This front holds two reading lenses on the nose and carries two temples and a removable sun clip. Datum: centre plane x 0, lowest point z 0, y forward.

- Clip: its back is two spheres, radius 133.3 mm, centred at x ±22, y −130, z 24, joined over the bridge by an arch, radius 13.3 mm in plan, with its crown at y 5.1, z 24. It rests on the bridge at z 39.5 and reaches 3 mm down behind it with a lip 4.4 mm wide, between y −1 and y 0.4.
- Lenses: 52.1 x 45.6 mm, 19.6 mm apart, 110° V edge blunted by a 0.4 mm land (52.4 mm wide if it were sharp). A gate stub, 7 x 1.5 mm and up to 0.5 mm high, stands on top (z 47) at x ±39.
- Magnets: 4 x 2.5 mm, square to the face at x ±61.5, z 41.6, at most 1 mm behind it.
- Steel hinge halves: vertical pivots at x ±66.4, y −13, mid-height z 40. Temples stop 1.9 mm ahead. Each hinge is pulled rearward with 27 N.
- Nose: flanks open about 24° rearward.

Sweat, 70 °C. 100,000 a year.

The rims have to stretch over the lenses and grip them, in sweat too, so I choose PA12, injection moulded round the two hinge halves. That also buries their anchors against the 27 N pull.

The front is 3.3 mm deep and follows the clip's curve. A 110° groove, 0.7 mm deep, runs round each opening and is 0.4 mm smaller than the lens: about 0.8% of stretch. PA6 would not keep that grip: it grows by about 0.7% in room air and about 2% when soaked with sweat, which would leave the lenses some 0.6 mm of play. PA12 grows by only about 0.3% when soaked and keeps about 0.5% of stretch. At the top a pocket 8.5 x 1.9 mm reaches 0.6 mm above the lens's flat, so a full gate stub clears it by 0.1 mm.

The magnets go into round pockets from behind, leaving a 0.8 mm floor that takes their pull. The clip has to grow with the front, so I ask its designer for PA12 too: soaked PA6 would carry the clip's magnets about 1 mm outward of these. The bridge is hollowed at the back by an arch, which makes room for the clip's lip ahead of the nose. Blocks behind each end carry the hinges and give the temples a flat seat 5.7 mm high. The nose pads stand 5.2 mm behind the rims, with faces splayed 24°.

The model, in CadQuery:

```python
"""Frame front, in PA12, which keeps the rims stretched over the lenses in sweat."""

import math

import cadquery as cq

BASE_R, CURVE_X, CURVE_Z = 130, 22, 24  # base curve 4
ARCH, ARCH_R, ARCH_FOOT_R = 1.8, 10, 7
HALF_WIDTH, END_Z, END_H, CORNER_R = 71.2, 40, 6.2, 1
BRIDGE_TOP, BRIDGE_LOW = 39.5, 34.6
SADDLE = [(4, 0), (8, 0.1), (12, 1.8)]  # z from the top of the bridge
BROW = [(18.5, 44.8), (27.5, 47.6), (38, 48.8), (49.5, 47.9), (58, 45.8), (66, 43.7)]
CHEEK = [(3.4, 34.2), (5.5, 32.2), (6.7, 28.5), (9.7, 18.5), (14.8, 9), (25, 2), (37, 0), (48, 2.2), (57.5, 9.2), (62.5, 19.5),
         (64, 29.5), (65.1, 34.7), (67.8, 36.8)]
FRAME_T, FRAME_EDGE_R = 3.3, 0.4
WINDOW = [(10.6, 30.5), (13, 37.6), (20.7, 43.3), (36, 46.6), (49.5, 45.4), (57.4, 40.5), (61.1, 29), (59.9, 19), (55.6, 10.5),
          (46, 3.8), (37, 2.2), (26.5, 3.8), (17, 10.6), (12.5, 21)]
PAD_X, PAD_Z, PAD_LEAN, PAD_ROOT = 10.6, 21, 20, 0.5
PAD_SPLAY = 24  # the bearing faces open toward the rear, as the nose does
PAD_ROWS = [(0, 23, 3.4), (2.2, 20.5, 2.3), (4.1, 16, 1.4), (5.3, 10, 0.8), (5.7, 4, 0.6)]  # height, length, thickness
BEVEL = 110
WRAP = 6.2  # the slope of the curve at the middle of each lens
GROOVE, GROOVE_AT = 0.7, FRAME_T / 2
GATE_FLAT_Z = 47  # a flat on the bevel, inside the groove, where the gate is cut off
GATE_X, GATE_W, GATE_T = 39, 7, 1.5
RELIEF_W, RELIEF_T, RELIEF_H, RELIEF_R = GATE_W + 1.5, GATE_T + 0.4, 0.6, 0.3  # over the flat, for a gate stub of up to 0.5
MAGNET_D, MAGNET_X, MAGNET_Z = 4, 60.5, 41.2
POCKET_FLOOR = 0.8
GLUE_GAP = 0.05
FRAME_FLOOR = FRAME_T - POCKET_FLOOR
PIVOT_X, PIVOT_Y = 66.4, -13
SEAT_Y, SEAT_IN, SEAT_OUT, SEAT_H = 1.9, -2.7, 4.6, 5.7  # the open temple's end stops on the seat
SEAT_BLEND = [(0, 0), (2.5, 0.4), (5, 1.6)]  # forward from the seat, and how far the inner side flares there
KNUCKLE_R = 1.4
PLATE_IN, PLATE_Y, PLATE_H, PLATE_T = -2.2, 1.65, 4, 0.8
FRONT_ANCHOR = (1.2, 2.4, 2.2)
ANCHOR_H = 2.4
TEMPLE_R = 1


def on_curve(x, z, depth):
    return cq.Vector(x, math.sqrt((BASE_R + depth) ** 2 - (abs(x) - CURVE_X) ** 2 - (z - CURVE_Z) ** 2) - BASE_R, z)


def tangent_plane(side, x, z, depth):
    """A plane on the curve at this depth, facing forward, on the radius through a point of the frame's back."""
    foot = on_curve(side * x, z, 0)
    normal = (foot - cq.Vector(side * CURVE_X, -BASE_R, CURVE_Z)).normalized()
    return cq.Plane(foot + normal * depth, normal * normal.y - cq.Vector(0, 1, 0), normal)


def behind(depth):
    """All that lies behind the curve at this depth."""
    base = cq.Vector(CURVE_X, 0, 0)
    arch = cq.Vector(0, BASE_R + ARCH - ARCH_R, 0)

    # the centre of the round at the arch's foot touches both circles from outside
    gap = base - arch
    along = ((ARCH_R + ARCH_FOOT_R) ** 2 - (BASE_R + ARCH_FOOT_R) ** 2 + gap.Length ** 2) / (2 * gap.Length)
    across = math.sqrt((ARCH_R + ARCH_FOOT_R) ** 2 - along ** 2)
    unit = gap.normalized()
    foot = arch + unit * along + cq.Vector(-unit.y, unit.x, 0) * across

    on_base = base + (foot - base).normalized() * (BASE_R + depth)
    on_arch = arch + (foot - arch).normalized() * (ARCH_R + depth)
    on_foot = foot + (on_base + on_arch - foot * 2).normalized() * (ARCH_FOOT_R - depth)

    half_width, low = 95, BASE_R - 45
    high = math.sqrt((BASE_R + depth) ** 2 - (half_width - CURVE_X) ** 2)
    start = cq.Plane((0, -BASE_R, CURVE_Z), (1, 0, 0), (0, 0, 1)).rotated((-25, 0, 0))
    return (
        cq.Workplane(start)
        .moveTo(-half_width, low)
        .lineTo(half_width, low)
        .lineTo(half_width, high)
        .threePointArc((CURVE_X, BASE_R + depth), (on_base.x, on_base.y))
        .threePointArc((on_foot.x, on_foot.y), (on_arch.x, on_arch.y))
        .threePointArc((0, BASE_R + ARCH + depth), (-on_arch.x, on_arch.y))
        .threePointArc((-on_foot.x, on_foot.y), (-on_base.x, on_base.y))
        .threePointArc((-CURVE_X, BASE_R + depth), (-half_width, high))
        .close()
        .revolve(50, (0, 0), (1, 0))
    )


def eye_line(side, grow=0, count=36):
    """Points (x, z) round a lens opening, grown outward."""
    line = cq.Edge.makeSpline([cq.Vector(x, z, 0) for x, z in WINDOW], periodic=True)
    points = [line.positionAt(k / count) + line.tangentAt(k / count).cross(cq.Vector(0, 0, -grow)) for k in range(count)]
    return [(side * p.x, p.y) for p in points]


def ridge(side, inset=0, rise=0, count=36):
    """Points round the bottom of a lens groove; or drawn in from there, and moved forward along the lens's axis."""
    axis = cq.Vector(side * math.sin(math.radians(WRAP)), math.cos(math.radians(WRAP)), 0)
    line = cq.Edge.makeSpline([on_curve(x, z, GROOVE_AT) for x, z in eye_line(side, GROOVE)], periodic=True)
    return [
        line.positionAt(k / count) + axis.cross(line.tangentAt(k / count)).normalized() * (side * inset) + axis * rise
        for k in range(count)
    ]


def bevelled(side):
    """A body with a sharp V edge that follows the curve, for the groove."""
    run = math.tan(math.radians(BEVEL / 2))
    rings = [ridge(side, abs(rise) / run, rise) for rise in (-run, 0, run)]
    rings = [[cq.Vector(p.x, -15, p.z) for p in rings[0]], *rings, [cq.Vector(p.x, 15, p.z) for p in rings[-1]]]
    wires = [
        cq.Wire.assembleEdges([cq.Edge.makeSpline(ring, periodic=True, parameters=[float(k) for k in range(len(ring) + 1)])])
        for ring in rings
    ]
    return cq.Workplane(obj=cq.Solid.makeLoft(wires, ruled=True))


def both_halves(middle, points):
    return [*[(-x, z) for x, z in reversed(points)], (0, middle), *points]


def trimmed_line(points, inward):
    """A spline cut back to where the corner rounds begin, and the height of the rounds' centres."""
    line = cq.Edge.makeSpline([cq.Vector(x, z, 0) for x, z in points])
    first, last = line.paramAt(0), line.paramAt(1)
    low, high = line.paramAt(0.97), last
    for _ in range(50):
        at = (low + high) / 2
        tangent = line.tangentAt(at, mode="parameter")
        centre = line.positionAt(at, mode="parameter") + cq.Vector(-tangent.y, tangent.x, 0) * (inward * CORNER_R)
        if centre.x < HALF_WIDTH - CORNER_R:
            low = at
        else:
            high = at
    return line.trim(first + last - at, at), centre.y


def front():
    """Two rims, a bridge and two ends, cut from a curved slab."""
    saddle = [(x, BRIDGE_TOP + rise) for x, rise in SADDLE]
    upper, upper_z = trimmed_line(both_halves(BRIDGE_TOP, [*saddle, *BROW, (HALF_WIDTH, END_Z + END_H / 2)]), -1)
    lower, lower_z = trimmed_line(both_halves(BRIDGE_LOW, [*CHEEK, (HALF_WIDTH, END_Z - END_H / 2)]), 1)
    outline = cq.Sketch().edge(upper).edge(lower)
    for side in (-1, 1):
        for line, z in ((upper, upper_z), (lower, lower_z)):
            begin = line.endPoint() if side > 0 else line.startPoint()
            centre = cq.Vector(side * (HALF_WIDTH - CORNER_R), z, 0)
            end = cq.Vector(side * HALF_WIDTH, z, 0)
            middle = centre + (begin + end - centre * 2).normalized() * CORNER_R
            outline = outline.arc(begin, middle, end)
        outline = outline.segment((side * HALF_WIDTH, upper_z), (side * HALF_WIDTH, lower_z))
    body = cq.Workplane("XZ").placeSketch(outline.assemble()).extrude(20, both=True)
    for side in (-1, 1):
        body = body.cut(cq.Workplane("XZ").spline(eye_line(side), periodic=True, makeWire=True).extrude(20, both=True))
    body = body.intersect(behind(FRAME_T)).cut(behind(0))

    # the rims of the curved faces, without the seams between them
    edges = [e for f in body.faces("%SPHERE or %TORUS").vals() for e in f.Edges()]
    rims = [e for e in edges if sum(e.isSame(other) for other in edges) == 1]
    return body.newObject(rims).fillet(FRAME_EDGE_R)


def nose_pad(side):
    """A rounded wedge that stands back from the rim, with its sloping face on the nose."""
    root = cq.Plane(on_curve(side * PAD_X, PAD_Z, PAD_ROOT), cq.Vector(1, 0, 0), cq.Vector(0, -1, 0)).rotated((0, 0, side * PAD_LEAN))
    rows = []
    for height, length, thickness in PAD_ROWS:
        face = height * math.tan(math.radians(PAD_SPLAY)) - PAD_ROWS[0][2] / 2
        rows.append(
            cq.Workplane(root)
            .workplane(offset=height)
            .center(side * (face + thickness / 2), 0)
            .ellipse(thickness / 2, length / 2)
            .val()
        )
    return cq.Workplane(obj=cq.Solid.makeLoft(rows))


def end_piece(side):
    """The block behind each end of the frame: it carries the hinge and stops the temple."""
    sections = []
    for forward, flare in SEAT_BLEND:
        section = cq.Sketch().rect(SEAT_OUT - SEAT_IN + flare, SEAT_H).vertices().fillet(TEMPLE_R).reset()
        x = side * (PIVOT_X + (SEAT_IN - flare + SEAT_OUT) / 2)
        sections.append(section.moved(cq.Location((x, END_Z, -forward))))
    block = cq.Workplane("XZ", origin=(0, PIVOT_Y + SEAT_Y, 0)).placeSketch(*sections).loft()
    return block.intersect(behind(FRAME_T / 3))


def magnet_pocket(side):
    """A round blind pocket that opens to the rear."""
    floor = tangent_plane(side, MAGNET_X, MAGNET_Z, FRAME_FLOOR)
    return cq.Workplane(floor).circle(MAGNET_D / 2 + GLUE_GAP).extrude(-FRAME_T)


def gate_relief(side):
    """A pocket in the top of the lens groove, which keeps the stub of the lens's gate off the rim."""
    return (
        cq.Workplane("XY", origin=(side * GATE_X, 0, GATE_FLAT_Z))
        .box(RELIEF_W, 20, 2 * RELIEF_H)
        .intersect(behind(GROOVE_AT + RELIEF_T / 2))
        .cut(behind(GROOVE_AT - RELIEF_T / 2))
        .faces(">Z")
        .edges()
        .fillet(RELIEF_R)
    )


def anchor(neck, flare, length):
    """The dovetail by which the plastic holds a hinge half."""
    return [(-neck / 2, 0), (neck / 2, 0), (flare / 2, length), (-flare / 2, length)]


def hinge_pocket(side):
    """The room for the hinge's base plate and its anchor."""
    plate = cq.Workplane(
        "XY", origin=(side * (PIVOT_X + (PLATE_IN + KNUCKLE_R) / 2), PIVOT_Y + PLATE_Y + PLATE_T / 2, END_Z)
    ).box(KNUCKLE_R - PLATE_IN, PLATE_T, PLATE_H)
    dovetail = (
        cq.Workplane("XY", origin=(side * PIVOT_X, PIVOT_Y + PLATE_Y + PLATE_T, END_Z - ANCHOR_H / 2))
        .polyline(anchor(*FRONT_ANCHOR))
        .close()
        .extrude(ANCHOR_H)
    )
    return plate.union(dovetail)


def make_frame_front():
    frame = front()
    for side in (-1, 1):
        frame = frame.union(nose_pad(side)).union(end_piece(side))
        frame = frame.cut(magnet_pocket(side)).cut(hinge_pocket(side))
        frame = frame.cut(bevelled(side))
        frame = frame.cut(gate_relief(side))
    return frame


result = make_frame_front()
```
